Thin tubes, 20 mm outside and 17 mm inside, brace the arms and landing frame of a cargo drone, and this fitting joins a tube's end to a flat tongue. The tongue is 8 mm thick and 24 mm wide with a 5.5 mm hole, ends square 8 mm beyond that hole, and may stand at 22.5 degrees to the tube in its own plane; the body behind it, with its root fillets, begins 11.3 mm from the hole, and the tube's end lies 20 mm from the hole on the other side. A brace carries up to 600 N along its length, has to come off with one screw at each end for repair, and 2,000 fittings are used each year, outdoors.

Most of the shape is round, so it is turned from 24 mm bar in 6061 and then slotted. A plug of 16.8 mm goes 25 mm into the tube and leaves a bond gap of 0.2 mm on the diameter. Over some 1,270 mm² of glue, 600 N makes about 0.5 MPa. The plug is bored 12 mm to save mass.

The slot is 8.2 mm wide. Its depth comes from the skewed tongue, whose corner reaches 8 cos 22.5 + 12 sin 22.5 = 12.0 mm past the hole. The slot's floor lies at 13 mm, so the corner clears by 1 mm. The fork's tips stop 7 mm behind the hole, and their corners reach 10.8 mm toward the body, which starts at 11.3.

One cheek has a clearance hole and a milled flat for the screw's head. The other is tapped M5, so no nut has to be held.

CAD program (OpenSCAD, mm):

```openscad
// Brace fork. Along z from the pin's hole toward the tube; the pin lies along x.

$fn = 96;

BRACE_D = 20;
BRACE_WALL = 1.5;
TUBE_GAP = 0.2;
CLEAR = 5.5;  // M5
TONGUE_T = 8;
TONGUE_PLAY = 0.2;
FORK_D = 24;
FORK_TIP = 7;
FORK_SLOT = 13;
FORK_SHOULDER = 20;
FORK_PLUG = 25;
FORK_FLAT = 10;
FORK_BORE = 12;
THREAD = 5;

r = FORK_D / 2;
plug = (BRACE_D - TUBE_GAP) / 2 - BRACE_WALL;
end = FORK_SHOULDER + FORK_PLUG;
slot = TONGUE_T + TONGUE_PLAY;
eps = 0.01;

module body() {
    rotate_extrude()
        polygon([
            [0, -FORK_TIP], [r, -FORK_TIP], [r, FORK_SHOULDER], [plug, FORK_SHOULDER],
            [plug, end - 1], [plug - 1, end], [0, end]
        ]);
}

difference() {
    body();

    translate([0, 0, FORK_SHOULDER + 1])
        cylinder(d = FORK_BORE, h = FORK_PLUG - 1 + eps);

    translate([-slot / 2, -r - eps, -FORK_TIP - eps])
        cube([slot, FORK_D + 2 * eps, FORK_SLOT + FORK_TIP + eps]);

    // seat for the screw's head
    translate([FORK_FLAT, -r, -FORK_TIP - eps])
        cube([r, FORK_D, 2 * FORK_TIP + eps]);

    rotate([0, 90, 0])
        cylinder(d = CLEAR, h = r + eps);
    rotate([0, -90, 0])
        cylinder(d = THREAD, h = r + eps);
}
```
